A slack 1 mm steel cable must not jump out of the groove of a 50 mm control pulley on a model aircraft, where it would jam the rudder. From the pulley's centre and top face: the pulley is 3 mm thick, its groove is 1 mm deep and lies 0.9 to 2.1 mm below the top, and a 7 mm wide spoke offers M3 threads at 10 and 18 mm radius; a raised collar with its fillet reaches 4.7 mm radius. The part turns with the pulley, may reach 30 mm radius and 8 mm above the top face with its fastenings, and sees mainly the flick of a loose cable, engine vibration and weather; two go on each pulley, 2,400 a year.

The guard has to close the groove from outside without touching a cable that lies in it. It is an arm on the spoke with a lip that hooks down over the rim.

The arm is 2 mm thick and 6.5 mm wide, within the spoke. It starts at 5 mm radius, clear of the collar, and has 3.2 mm holes over both threads, so it cannot swivel.

The lip reaches the pulley's underside. Down to 2 mm below the pulley's top its inner face is at 25.8 mm radius, so a seated cable, which ends at 25 mm, runs free. Its lowest 1 mm steps in to 25.1 mm and leaves only 0.1 mm at the rim, so the cable cannot slip out below. The outside is at 26.6 mm.

Milled 6061 aluminium is light and resists weather. The step is an undercut, reached from below and inside.

The model, in build123d:

```python
"""Cable guard. The origin is the pulley's centre, on its top face. The lip hooks down past the groove."""

from build123d import *

EDGE_BREAK = 0.2
M3_CLEAR = 3.2
PULLEY_D = 50
PULLEY_T = 3
ROW_RADII = (10, 14, 18)
GUARD_W, GUARD_T, GUARD_INNER_X, GUARD_OUTER_R, GUARD_CORNER = 6.5, 2, 5, 26.6, 2
GUARD_LIP_R, GUARD_NOTCH_R, GUARD_NOTCH_H = 25.1, 25.8, 2
GUARD_RADII = (ROW_RADII[0], ROW_RADII[-1])
ON_PLANE = (Align.CENTER, Align.CENTER, Align.MIN)


def level(z):
    return Plane.XY.offset(z)


def rim(part, z):
    """The outer edges of the faces that lie at height z."""
    return [e for f in part.faces().filter_by(Plane.XY) if abs(f.center().Z - z) < 1e-4 for e in f.outer_wire().edges()]


def round_at(places, d, z0, z1, mode=Mode.SUBTRACT):
    """Round holes (or bosses) from z0 up to z1, in the part that is being built."""
    with Locations(*[(x, y, z0) for x, y in places]):
        Cylinder(d / 2, z1 - z0, align=ON_PLANE, mode=mode)


def guard_outline():
    with BuildSketch() as s:
        with Locations((GUARD_INNER_X, 0)):
            Rectangle(PULLEY_D, GUARD_W, align=(Align.MIN, Align.CENTER))
        fillet(s.vertices().group_by(Axis.X)[0], GUARD_CORNER)
        Circle(GUARD_OUTER_R, mode=Mode.INTERSECT)
    return s.sketch


with BuildPart() as p:
    extrude(level(-PULLEY_T) * guard_outline(), PULLEY_T + GUARD_T)
    chamfer(rim(p, GUARD_T), EDGE_BREAK)
    round_at([(0, 0)], 2 * GUARD_LIP_R, -PULLEY_T, 0)
    round_at([(0, 0)], 2 * GUARD_NOTCH_R, -GUARD_NOTCH_H, 0)
    round_at([(r, 0) for r in GUARD_RADII], M3_CLEAR, 0, GUARD_T)

result = p.part
```
